A palm-sized indoor quadcopter, 30,000 a year, needs a frame that carries everything and guards its 35 mm propellers, within 100 mm square. From the floor under its centre, nose to -x: motor faces lie at x and y ±24.75, z 4.4, each with three M1.4 threads 1.9 deep on a 6.6 mm circle, one pointing outward, for 3 mm screws with 2.3 mm heads, and with a shaft end and clip, 2 mm across, that reach 0.9 below the face; blades sweep z 12.5 to 15.8; the flight board's rubber feet stand at z 12.2, 18.0 out on both axes, under 1.4 mm self-tapping screws that reach down to z 9.0; canopy mounts 25.2 out on those axes have necks 3.8 across and 1 long, ending at z 16.1, over feet 6 x 1; and a 52 x 11 x 6.5 cell, up to 0.3 thinner, slides in from behind to x -21.6, its underside at z 0.9. Loads are 0.4 N of lift a motor, 15 N pressed on the canopy, and 1.5 m falls at 36.8 g.

Falls ask for a frame that bends and springs back, so it is one polypropylene moulding. Everything is shaped to leave two mould halves without side cores. The canopy mounts' webs begin 22.4 out, but below the front one the cell's stop reaches x -22.57, which would shut off a strip 0.17 mm wide in the gap between them from both halves. Between the stop's ends that web's inner edge therefore stands at x -22.7, which leaves 0.6 mm beside the eye, and 0.35 mm at the eye's lead-in. At the stop's ends the web still begins at x -22.4 and joins them: a straight edge at x -22.7 would leave a slit 0.1 mm wide there, too thin for the mould's steel.

Each propeller turns in a ring of 37.2 mm bore, which leaves 1.1 mm at the tips. The 0.85 mm wall flares to a 41.8 mm lip for stiffness, and the whole is 91.3 mm wide. Five slim struts tie each motor pad to its ring, and the inner one runs on to the cradle.

Two straps under the cell and two bars over it lie side by side in plan, so they mould in the open. They bow 0.7 mm closer than the cell's thickness and act as leaf springs; a thin cell still meets 0.4 mm of squeeze. A wall at the front stops it.

The board posts are blind: their 1.1 mm holes end at z 8.5, and the posts at 7.9, above the cell's top at 7.4. The canopy mounts' eyes have 1.2 mm slits, through which a 1 mm foot passes edgewise.

The model, in CadQuery:

```python
"""Frame."""

import math
import cadquery as cq

WHEELBASE = 70
MOTOR_XY = WHEELBASE / 2 / math.sqrt(2)
STACK_PITCH = 25.5  # whoop board standard: four holes on a 25.5 mm square, here turned 45 degrees
STACK_R = STACK_PITCH / math.sqrt(2)
DAMPER_R = 25.2
QUARTERS = (0, 90, 180, 270)
PILOT_D = 1.1
BOARD_SCREW_L = 7
TIP_ROOM = 0.5  # between a screw's tip and the floor of its hole
RING_BORE_R, RING_WALL, RING_LIP_R, RING_LIP = 18.6, 0.85, 20.9, 0.7
RING_FOOT, RING_TOP = 12, 16.1
RING_DRAFT = 0.04
FLARE_R = RING_LIP_R - RING_BORE_R - RING_DRAFT
FLARE_Z = RING_TOP - FLARE_R
STRUT_ANGLES = (-54, 17, 83.5, 152.5)
INNER_STRUT_SHIFT = 1.8
STRUT_FOOT_W, STRUT_TOP_W = 1.3, 1.65
PAD_FOOT, PAD_TOP, MOTOR_Z = 1.8, 3.4, 4.4
STRUT_FLAT_R, STRUT_BACK_R = 8, 20.5
STRUT_UPPER = [(STRUT_FLAT_R, PAD_TOP), (14.8, 4.7), (17.8, 8.4), (RING_BORE_R - 0.05, RING_FOOT + 0.1)]
STRUT_LOWER = [(STRUT_FLAT_R, PAD_FOOT), (14, 2.7), (19, 6.5), (STRUT_BACK_R, RING_FOOT + 1)]
PAD_R, PAD_HUB_R, PAD_LOBE_R, PAD_BLEND, PAD_HOLE_D = 3.9, 2.4, 1.95, 1.4, 2.7
MOTOR_PCD, MOTOR_TURN = 6.6, 48  # 08xx motor face: three M1.4 on a 6.6 mm circle
MOTOR_SCREW_CLEAR, MOTOR_SCREW_WELL, MOTOR_SCREW_Z = 1.5, 2.5, 3.2
BRIDGE_WALL = 0.85
SIDE_BRIDGE, END_BRIDGE = [(34.1, -6.9), (35.5, 0), (34.1, 6.9)], [(36.9, -8.2), (35.4, 0), (36.9, 8.2)]
FRONT_BRIDGE_FOOT = 13.2
WEB_T, WEB_OUTLINE = 1, [(22.4, 5.6), (22.4, -5.6), (28.7, -5.6), (27.6, -0.8), (27.6, 0.8), (28.7, 5.6)]
FRONT_WEB_X, FRONT_WEB_HALF_W = 22.7, 3.7  # the front web's inner edge between the ends of the cell's stop
EYE_SLIT = 1.2
EYE_LEAD_IN = 0.25
WEB_EYE_D = 3.8
POST_D, POST_SEAT_D, POST_SEAT_T, POST_FOOT, POST_TOP = 2.9, 4.2, 0.8, 7.9, 12.2
RIB_T, RIB_FOOT = 0.9, 10.2
CELL_L = 52
CELL_W = 11
CELL_H = 6.5
CELL_REAR = 30.4
CRADLE_WALL, CRADLE_PLAY = 0.8, 0.1
CRADLE_GRIP = 0.7  # straps and bars give 9.6 N/mm: 6.7 N on the cell, and 3.8 N on one that is 0.3 thinner
CRADLE_Y = CELL_W / 2 + CRADLE_PLAY
CRADLE_ROOF = CRADLE_WALL + CELL_H + 2 * CRADLE_PLAY
CRADLE_TOP = CRADLE_ROOF + CRADLE_WALL
BOW, BOW_HALF_W = CRADLE_PLAY + CRADLE_GRIP / 2, 4.7
STRAP_X, STRAP_W, BAR_X, BAR_W, RAIL_FOOT = 7.6, 3.8, 3, 4, 6.2
STOP_X, STOP_FOOT, STOP_HALF_W = CELL_L - CELL_REAR + RIB_T / 2, 5, 1.2
DAMPER_D = 6.3
GROMMET_TOP = 16
PILOT_FLOOR = GROMMET_TOP - BOARD_SCREW_L - TIP_ROOM


def both_sides(points):
    """A half outline (y, z), closed by its mirror image."""
    return [*points, *((-y, z) for y, z in reversed(points))]


def duct_throat():
    """The air's way through a guard ring, down to the ring's foot."""
    return (
        cq.Workplane("XZ")
        .moveTo(RING_LIP_R, RING_TOP)
        .lineTo(RING_LIP_R, RING_TOP + 1)
        .lineTo(0, RING_TOP + 1)
        .lineTo(0, RING_FOOT)
        .lineTo(RING_BORE_R, RING_FOOT)
        .lineTo(RING_BORE_R + RING_DRAFT, FLARE_Z)
        .radiusArc((RING_LIP_R, RING_TOP), FLARE_R)
        .close()
        .revolve(360, (0, 0, 0), (0, 1, 0))
    )


def strut_bowl():
    """The bowl that the struts are strips of."""
    return (
        cq.Workplane("XZ")
        .spline(STRUT_LOWER, tangents=[(1, 0), (0.02, 1)])
        .polyline([STRUT_LOWER[-1], (STRUT_BACK_R + 0.05, RING_TOP - 0.5), (STRUT_UPPER[-1][0], RING_TOP - 0.5), STRUT_UPPER[-1]])
        .spline(STRUT_UPPER, tangents=[(1, 0), (0.1, 1)])
        .polyline([STRUT_UPPER[0], (PAD_HUB_R, PAD_TOP), (PAD_HUB_R, PAD_FOOT), STRUT_LOWER[0]])
        .close()
        .revolve(360, (0, 0, 0), (0, 1, 0))
    )


def drafted_strip(foot_w, top_w, length, foot=PAD_FOOT - 1):
    """A strip along +x that narrows downward."""
    return cq.Workplane("YZ").polyline(both_sides([(foot_w / 2, foot), (top_w / 2, RING_TOP)])).close().extrude(length)


def make_duct():
    """The rear right guard ring with its struts and motor pad, about the motor's axis."""
    struts = [cq.Location((0, 0, 0), (0, 0, 1), angle) for angle in STRUT_ANGLES]
    struts.append(cq.Location((0, 0, 0), (0, 0, 1), 225) * cq.Location((0, INNER_STRUT_SHIFT, 0)))
    reach = RING_LIP_R + 3.6

    # struts, and the web that carries the inner one on to the cradle
    web = (
        cq.Workplane(cq.Plane(origin=struts[-1].toTuple()[0], xDir=(-1, -1, 0), normal=(-1, 1, 0)))
        .polyline([(19, 7.4), (reach, RAIL_FOOT), (reach, CRADLE_TOP), (RING_LIP_R + 0.6, RING_FOOT - 0.5), (RING_LIP_R + 0.05, RING_TOP - 0.5), (19, RING_TOP - 0.5)])
        .close()
        .extrude(1, both=True)
    )
    strip = drafted_strip(STRUT_FOOT_W, STRUT_TOP_W, reach + 1).val()
    strips = cq.Workplane(obj=strip.moved(struts[0]))
    for place in struts[1:]:
        strips = strips.union(cq.Workplane(obj=strip.moved(place)))
    duct = strut_bowl().union(web).intersect(strips)

    # flared ring
    wall = RING_BORE_R + RING_WALL
    ring = (
        cq.Workplane("XZ")
        .moveTo(wall + RING_DRAFT, FLARE_Z + 0.15)
        .lineTo(wall, RING_FOOT)
        .lineTo(RING_BORE_R, RING_FOOT)
        .lineTo(RING_BORE_R, RING_TOP)
        .lineTo(RING_LIP_R, RING_TOP)
        .lineTo(RING_LIP_R, RING_TOP - RING_LIP)
        .radiusArc((wall + RING_DRAFT, FLARE_Z + 0.15), -(FLARE_R - RING_WALL))
        .close()
        .revolve(360, (0, 0, 0), (0, 1, 0))
    )

    # pad, blended into the struts
    base = cq.Workplane("XY", origin=(0, 0, PAD_FOOT))
    pad = base.circle(PAD_R).extrude(PAD_TOP - PAD_FOOT).rotate((0, 0, 0), (0, 0, 1), STRUT_ANGLES[1])
    arm = cq.Workplane("XY", origin=(0, 0, PAD_FOOT)).box(
        STRUT_FLAT_R - 0.5, STRUT_FOOT_W - 0.1, PAD_TOP - PAD_FOOT, centered=(False, True, False)
    ).val()
    for place in struts:
        pad = pad.union(cq.Workplane(obj=arm.moved(place)))
    pad = (
        pad.edges("|Z")
        .filter(lambda e: abs(math.hypot(e.Center().x, e.Center().y) - PAD_R) < 1e-4)
        .fillet(PAD_BLEND)
    )
    lobes = (
        cq.Workplane("XY", origin=(0, 0, PAD_FOOT))
        .circle(PAD_HUB_R + 0.1)
        .extrude(MOTOR_Z - PAD_FOOT)
        .polarArray(MOTOR_PCD / 2, MOTOR_TURN, 360, 3)
        .circle(PAD_LOBE_R)
        .extrude(MOTOR_Z - PAD_FOOT)
    )
    hole = cq.Workplane("XY", origin=(0, 0, PAD_FOOT)).circle(PAD_HOLE_D / 2).extrude(MOTOR_Z)
    screws = (
        cq.Workplane("XY", origin=(0, 0, PAD_FOOT))
        .polarArray(MOTOR_PCD / 2, MOTOR_TURN, 360, 3)
        .circle(MOTOR_SCREW_CLEAR / 2)
        .extrude(MOTOR_Z)
    )
    wells = (
        cq.Workplane("XY", origin=(0, 0, PAD_FOOT))
        .polarArray(MOTOR_PCD / 2, MOTOR_TURN, 360, 3)
        .circle(MOTOR_SCREW_WELL / 2)
        .extrude(MOTOR_SCREW_Z - PAD_FOOT)
    )
    return duct.union(ring).union(pad).union(lobes).cut(hole).cut(screws).cut(wells)


def bridge_outline(arc, z, inset):
    """A bridge's outline at height z, drawn in by inset on all sides."""
    (end_x, end_y), (mid_x, _), _ = arc
    rise = mid_x - end_x
    way = math.copysign(1, rise)  # -1 where the wall curves inward
    radius = (end_y ** 2 + rise ** 2) / (2 * abs(rise))
    centre_x = mid_x - way * radius
    half_w = (BRIDGE_WALL + 0.06) / 2 - inset
    sides = []
    for r in (radius - half_w, radius + half_w):
        half_angle = math.asin(abs(end_y) / radius) - math.asin(inset / r)
        x, y = centre_x + way * r * math.cos(half_angle), r * math.sin(half_angle)
        sides.append([(x, -y), (centre_x + way * r, 0), (x, y)])
    near, far = sides
    return (
        cq.Workplane("XY", origin=(0, 0, z))
        .moveTo(*near[0])
        .threePointArc(near[1], near[2])
        .lineTo(*far[2])
        .threePointArc(far[1], far[0])
        .close()
        .val()
    )


def make_bridge(arc, foot):
    """A curved wall from ring to ring, on the +x side."""
    inset = (RING_TOP - foot) * math.tan(math.radians(0.8))
    return cq.Workplane(
        obj=cq.Solid.makeLoft([bridge_outline(arc, foot, inset), bridge_outline(arc, RING_TOP, 0)], True)
    )


def make_rib(x, foot, foot_half_w):
    """A wall across the gap between two rings; its ends rise under their lips."""
    ring_y, lip_y = (MOTOR_XY - math.sqrt(radius ** 2 - (MOTOR_XY - x) ** 2) for radius in (RING_BORE_R + 0.3, RING_LIP_R))
    strip = drafted_strip(RIB_T, RIB_T + 0.02 * (RING_TOP - foot), 20, foot - 1)
    return (
        cq.Workplane("YZ", origin=(x, 0, 0))
        .polyline(both_sides([(foot_half_w, foot), (lip_y, RIB_FOOT), (ring_y, RING_FOOT), (ring_y, RING_TOP - 0.3), (lip_y - 0.25, RING_TOP - 0.3), (lip_y - 0.7, POST_TOP)]))
        .close()
        .extrude(1, both=True)
        .intersect(strip.rotate((0, 0, 0), (0, 0, 1), 90).translate((x, -10, 0)))
    )


def make_mount():
    """What stands between two rings, on the +x side: the damper's slit eye, and the board post on its rib."""
    # the post is blind, so that no screw reaches the cell
    seat = cq.Workplane("XY", origin=(STACK_R, 0, POST_TOP - POST_SEAT_T)).circle(POST_SEAT_D / 2).extrude(POST_SEAT_T)
    post = cq.Solid.makeCone(POST_D / 2 - 0.04, POST_D / 2, POST_TOP - POST_FOOT, cq.Vector(STACK_R, 0, POST_FOOT))
    pilot = cq.Workplane("XY", origin=(STACK_R, 0, PILOT_FLOOR)).circle(PILOT_D / 2).extrude(POST_TOP - PILOT_FLOOR)
    lead_in = cq.Solid.makeCone(
        WEB_EYE_D / 2, WEB_EYE_D / 2 + EYE_LEAD_IN, EYE_LEAD_IN, cq.Vector(DAMPER_R, 0, RING_TOP - EYE_LEAD_IN)
    )
    web = (
        cq.Workplane("XY", origin=(0, 0, RING_TOP - WEB_T))
        .polyline(WEB_OUTLINE)
        .close()
        .extrude(WEB_T)
        .pushPoints([(DAMPER_R, 0)])
        .circle(WEB_EYE_D / 2)
        .cutBlind(WEB_T)
        .pushPoints([(DAMPER_R + DAMPER_D / 2, 0)])
        .rect(DAMPER_D, EYE_SLIT)
        .cutBlind(WEB_T)
        .cut(cq.Workplane(obj=lead_in))
    )
    return make_rib(STACK_R, RIB_FOOT, POST_D / 4).union(seat).union(cq.Workplane(obj=post)).cut(pilot).union(web)


def make_cell_stop():
    """The wall that the cell is pushed up to, tied to the front post by a fin."""
    fin = (
        cq.Workplane("YZ", origin=(STOP_X, 0, 0))
        .polyline(both_sides([(RIB_T / 2 - 0.05, POST_FOOT + 0.3), (RIB_T / 2, POST_TOP)]))
        .close()
        .extrude(STACK_R + PILOT_D - STOP_X)
    )
    return make_rib(STOP_X, STOP_FOOT, STOP_HALF_W).union(fin).mirror("YZ")


def bow(z, way, half_l):
    """The arch by which a face at z bows toward the cell, up (1) or down (-1), and what lies behind it."""
    return (
        cq.Workplane("YZ")
        .moveTo(-BOW_HALF_W, z)
        .threePointArc((0, z + way * BOW), (BOW_HALF_W, z))
        .lineTo(BOW_HALF_W, z - way * CRADLE_WALL / 4)
        .lineTo(-BOW_HALF_W, z - way * CRADLE_WALL / 4)
        .close()
        .extrude(half_l, both=True)
    )


def cradle_bore():
    """The room that the cell lies in, open above."""
    return (
        cq.Workplane("YZ")
        .polyline(both_sides([(CRADLE_Y, CRADLE_WALL), (CRADLE_Y + 0.11, CRADLE_TOP + 2)]))
        .close()
        .extrude(CELL_L / 2, both=True)
        .edges("|X")
        .fillet(0.8)
        .cut(bow(CRADLE_WALL, 1, CELL_L / 2))
    )


def make_cradle():
    """Two straps under the cell and two bars over it, side by side in plan so that they mould without side cores.
    All four bow toward the cell: they are the leaf springs that hold it, and it presses them flat."""
    outer = CRADLE_Y + CRADLE_WALL
    loop = (
        cq.Workplane("YZ")
        .polyline(both_sides([(outer, 0), (outer + 0.1, CRADLE_TOP)]))
        .close()
        .extrude(STRAP_X + STRAP_W / 2 + 0.1, both=True)
        .edges("|X")
        .edges("<Z")
        .fillet(1.6)
        .cut(cradle_bore())
        .cut(bow(0, 1, CELL_L / 2))
    )
    gap = (
        cq.Workplane("XZ")
        .polyline(both_sides([(STRAP_X - STRAP_W / 2 + 0.05, -2), (STRAP_X - STRAP_W / 2 - 0.1, RAIL_FOOT)]))
        .close()
        .extrude(2 * outer, both=True)
    )
    side_view = (
        cq.Workplane("XZ")
        .polyline(both_sides([(STRAP_X + STRAP_W / 2 - 0.1, -1), (STRAP_X + STRAP_W / 2 + 0.05, CRADLE_TOP + 1)]))
        .close()
        .extrude(2 * outer, both=True)
        .cut(gap)
    )
    bar = (
        cq.Workplane("YZ")
        .polyline(both_sides([(outer - 0.1, CRADLE_ROOF), (outer - 0.1, CRADLE_TOP)]))
        .close()
        .extrude(BAR_W / 2, both=True)
        .union(bow(CRADLE_ROOF, -1, BAR_W / 2))
        .cut(bow(CRADLE_TOP, -1, BAR_W / 2))
    )
    return loop.intersect(side_view).union(bar.translate((BAR_X, 0, 0))).union(bar.translate((-BAR_X, 0, 0)))


def make_frame():
    frame = make_duct().translate((MOTOR_XY, MOTOR_XY, 0)).mirror("XZ", union=True).mirror("YZ", union=True)
    for angle, arc, foot in zip(QUARTERS, (END_BRIDGE, SIDE_BRIDGE) * 2, (RING_FOOT, RING_FOOT, FRONT_BRIDGE_FOOT, RING_FOOT)):
        frame = frame.union(make_bridge(arc, foot).rotate((0, 0, 0), (0, 0, 1), angle))
    mount = make_mount()
    for angle in QUARTERS:
        frame = frame.union(mount.rotate((0, 0, 0), (0, 0, 1), angle))
    # the front web stands back, so that the upper mould half reaches the top of the cell's stop
    frame = frame.cut(
        cq.Workplane("XY", origin=(-FRONT_WEB_X, 0, RING_TOP))
        .box(1, 2 * FRONT_WEB_HALF_W, 3 * WEB_T, centered=(False, True, True))
    )
    frame = frame.union(make_cradle()).union(make_cell_stop())
    throat = duct_throat()
    for x in (-MOTOR_XY, MOTOR_XY):
        for y in (-MOTOR_XY, MOTOR_XY):
            frame = frame.cut(throat.translate((x, y, 0)))
    return frame


result = make_frame()
```
